Some doors of our two electrical cabinets have no lock. A small part on such a door shall reach behind the locked neighbour, so that it can't be opened first. The same part, on the frame, shall stop a locked door at its shut position.

- Power cabinet: the doors' edges are 14 mm apart. Six millimetres lie between the backs of the doors and the frame bar behind them. A sensor on that bar ends 1 mm behind the sheet of the locked door, which must not strike it.
- Control cabinet: the edges are 3 mm apart, with free room behind.

Three serve the narrow door, three the frame and two the control cabinet's left door, so 160 a year. One of them must stand a pull of 250 N at the door's edge. Doors and frame are painted steel. The doors are 1.5 mm sheet, and their backs are the rims of the folded edges.

One plain piece can do all three jobs if its thickness fills the gap behind the power cabinet's doors. So it is 6 mm thick: as a tongue it just reaches the frame bar, and on the bar it meets the back of the door.

It is 38 mm wide. Centred on the 14 mm gap it laps each door by 12 mm; in the other cabinet it laps the locked door by about 16 mm. Its 100 mm of height gives a long seam for welding to thin sheet.

A 250 N pull acts about 15 mm from the seam. The stress is 250 x 15 / (100 x 6² / 6) = 6 MPa in the tab. The door's fold takes the same bending along the seam, with only 1.5 mm of sheet: 250 x 15 / (100 x 1.5² / 6) = 100 MPa. Soft door sheet yields at 140 MPa or more, so one alone is enough.

I cut it by laser from mild steel, which welds to the doors and is coated with them. The corners have a 4 mm radius. There are no holes and no left or right hand.

CAD program (FreeCAD, mm):

```python
"""Door tab. On a door without a lock it is a tongue behind the locked door, which must open first. On the frame bar it stops the locked door short of its sensor."""

import FreeCAD as App
import Part
from FreeCAD import Vector

POWER_FRONT = 28
POWER_DOOR_T = 22
DOOR_TAB, DOOR_TAB_T = (38, 100), POWER_FRONT - POWER_DOOR_T

size = DOOR_TAB
t = DOOR_TAB_T
r = 4

piece = Part.makeBox(size[0], size[1], t, Vector(-size[0] / 2, -size[1] / 2, 0))
upright = [e for e in piece.Edges if e.BoundBox.ZLength > t / 2]
piece = piece.makeFillet(r, upright)

result = piece
Part.show(result)
```
